Two pins hold the rear edge of each hatch on a drone's fuselage. Crews open the hatches outdoors, often with gloves on.

- Heights are measured from the hatch's outer face, along the pin.
- The hatch has a brass M3 thread from 0 to 3 mm below that face.
- The frame under it has a brass M3 thread from 7.5 to 13.5 mm below.
- The pin draws the hatch down with 30 N.
- Undone, it must stay in the hatch, turn freely there and serve as a knob to lift the hatch by.
- No tool may be needed.
- It lives in sun, dew and dust.
- Four per aircraft, 200 a year.

A pin that falls into dry grass is lost, so the hatch's own thread becomes the keeper. Behind the head the stem is cut down to 2.2 mm for a length of 7.5 mm, and the M3 thread is left only on the last 4.5 mm. Once it has been screwed through the upper thread, the waist turns freely there. Backing out by 4.5 mm frees it from the frame just as its thread comes up against the hatch's.

The pin is 12 mm long below the head, so it engages one and a half diameters, less a 0.6 mm lead-in. At 30 N the waist sees 30 / 3.8 mm² = 8 MPa, so its size is not a strength question. But 30 N does not lock an M3 thread against the shaking of the motors, and a hatch that comes off in flight can strike a propeller. The last 4.5 mm therefore get a reusable locking compound of a grade that fingers can undo, put on once the pin has passed the hatch's thread, dried before it enters the frame's, and renewed when the pin turns easily in the frame.

The head is 6 mm across and 8 mm high, tall enough for fingers. A smooth one is poor grip for a wet glove, so it has a straight knurl of 0.5 mm pitch: 38 grooves, 0.2 mm deep, on the 7.5 mm below its chamfer, in which they run out. I turn it from 303 stainless, which cuts cleanly and needs no coating that threads would wear off.

CAD program (FreeCAD, mm):

```python
"""Hatch pin."""

import FreeCAD as App
import Part
from FreeCAD import Vector

HATCH_PIN = (3, 12, 6, 8)  # the thread left below the waist gets a reusable locking compound
PIN_WAIST = (2.2, 7.5)
KNURL = (38, 0.3)  # grooves round the head, and the side of the square that cuts each


def thumb_screw_profile(size):
    """Radius and height of each corner from the tip to the top of the head, which bears on z = 0."""
    d, long, head, high = size
    return [(d / 2 - 0.6, -long), (d / 2, 0.6 - long), (d / 2, 0), (head / 2, 0), (head / 2, high - 0.5), (head / 2 - 0.5, high)]


size = HATCH_PIN
waist = PIN_WAIST
axis = Vector(0, 0, 1)

corners, high = thumb_screw_profile(size), size[3]
neck = [(size[0] / 2, -waist[1]), (waist[0] / 2, -waist[1]), (waist[0] / 2, 0)]
outline = [(0, corners[0][1])] + corners[:2] + neck + corners[3:] + [(0, corners[-1][1])]
points = [Vector(r, 0, z) for r, z in outline]
screw = Part.Face(Part.makePolygon(points + points[:1])).revolve(Vector(0, 0, 0), axis, 360)
screw.rotate(Vector(0, 0, 0), axis, 90 / KNURL[0])  # the seam falls inside a groove

# straight knurl, which runs out in the head's chamfer
side = KNURL[1]
groove = Part.makeBox(side, side, high + 1, Vector(-side / 2, -side / 2, -1))
groove.rotate(Vector(0, 0, 0), axis, 45)
groove.translate(Vector(size[2] / 2, 0, 0))
grooves = [groove.rotated(Vector(0, 0, 0), axis, (180 + 360 * i) / KNURL[0]) for i in range(KNURL[0])]
screw = screw.cut(grooves)

result = screw
Part.show(result)
```
